- Seals a round cable where it leaves a servo motor, and keeps it from kinking at the edge.
- Cable: 7 mm across, with a smooth jacket. It is pushed through after this part is in place.
- Datum: the outlet's front face, on the cable's axis. The outlet has a bore of 9.0 mm, 4.5 mm deep, with a small chamfer at its mouth. The bore ends at a web with a 7.3 mm hole.
- Outside the face there is room for 15 mm across and 12 mm of length.
- A clamp further in takes the cable's pull and twist; only side bending acts here.
- Water jets and oil mist, beside a housing that may reach 110 °C.
- 50,000 a year.

A soft sleeve can do both jobs. TPU is flexible and tough and stands oil, though how well it keeps its grip beside the hot housing has to be tested.

The neck is 9.3 mm across in a 9.0 mm bore, so the outlet squeezes it onto the cable. It tapers at its inner end to start easily. Inside the 7 mm bore are three beads, 0.2 mm high: two under the squeezed neck and one near the tip. They press on narrow lines, which seals better than a plain bore and still lets the cable be pushed through. Being soft, they strip off the mould's core pin.

A shoulder 13 mm across stops against the outlet's face. The body is 6 mm long, followed by a 2.5 mm tip of 9.6 mm, so the sleeve softens outward and the cable bends gradually. Eighteen slots, about 0.7 mm deep, round the front half of the body make it give more easily there.

The part in FreeCAD (millimetres):

```python
"""Strain relief. A ribbed sleeve that seals the cable in the outlet's nose and keeps it from kinking."""

import math

import FreeCAD as App
import Part
from FreeCAD import Vector

DRAFT = 1
NOSE_FROM = 6.5
NOSE_TO = 13
RELIEF_BODY, RELIEF_TIP, RELIEF_RIBS, RELIEF_SLOT = (13, 6), (9.6, 2.5), 18, (1.6, 1)
NOSE_BORE, NOSE_WEB, RELIEF_NECK_D = 9, (7.3, 2), 9.3  # the nose squeezes the neck onto the cable; the web behind it takes the pull
RELIEF_BEAD, RELIEF_BEADS_AT = (0.2, 1.2), (-3.4, -1.4, 7.4)  # sealing beads in its bore: height and width
POWER_CABLE_D = 7


def section(points):
    """A half section to revolve about z, from corners (r, z)."""
    corners = [Vector(r, 0, z) for r, z in points]
    return Part.Face(Part.makePolygon(corners + corners[:1]))


def slot_outline(z, grow=0):
    """The outline of the slot on the x axis at height z, grown on all sides."""
    x, dx, dy = body_d / 2, RELIEF_SLOT[0] / 2 + grow, RELIEF_SLOT[1] / 2 + grow
    corners = [Vector(x - dx, -dy, z), Vector(x + dx, -dy, z), Vector(x + dx, dy, z), Vector(x - dx, dy, z)]
    return Part.makePolygon(corners + corners[:1])


neck, bore, back = RELIEF_NECK_D / 2, POWER_CABLE_D / 2, NOSE_FROM + NOSE_WEB[1] - NOSE_TO
(bead_h, bead_w), (body_d, body_l), (tip_d, tip_l) = RELIEF_BEAD, RELIEF_BODY, RELIEF_TIP
beads = [corner for z in RELIEF_BEADS_AT[::-1] for corner in ((bore, z + bead_w / 2), (bore - bead_h, z), (bore, z - bead_w / 2))]
relief = section([(bore, back), (NOSE_BORE / 2 - 0.2, back), (neck, back + 1), (neck, 0), (body_d / 2, 0),
                  (body_d / 2 - 0.2, body_l), (tip_d / 2, body_l), (tip_d / 2 - 0.2, body_l + tip_l), (bore, body_l + tip_l),
                  *beads]).revolve(Vector(0, 0, 0), Vector(0, 0, 1), 360)
rim = [e for e in relief.Edges if isinstance(e.Curve, Part.Circle) and abs(e.Curve.Radius - (body_d / 2 - 0.2)) < 1e-4]
relief = relief.makeFillet(0.5, rim)

slot = Part.makeLoft([slot_outline(body_l / 2), slot_outline(body_l, body_l / 2 * math.tan(math.radians(DRAFT)))], True, True)
slots = [slot.rotated(Vector(0, 0, 0), Vector(0, 0, 1), i * 360 / RELIEF_RIBS) for i in range(RELIEF_RIBS)]
relief = relief.cut(slots)

result = relief
Part.show(result)
```
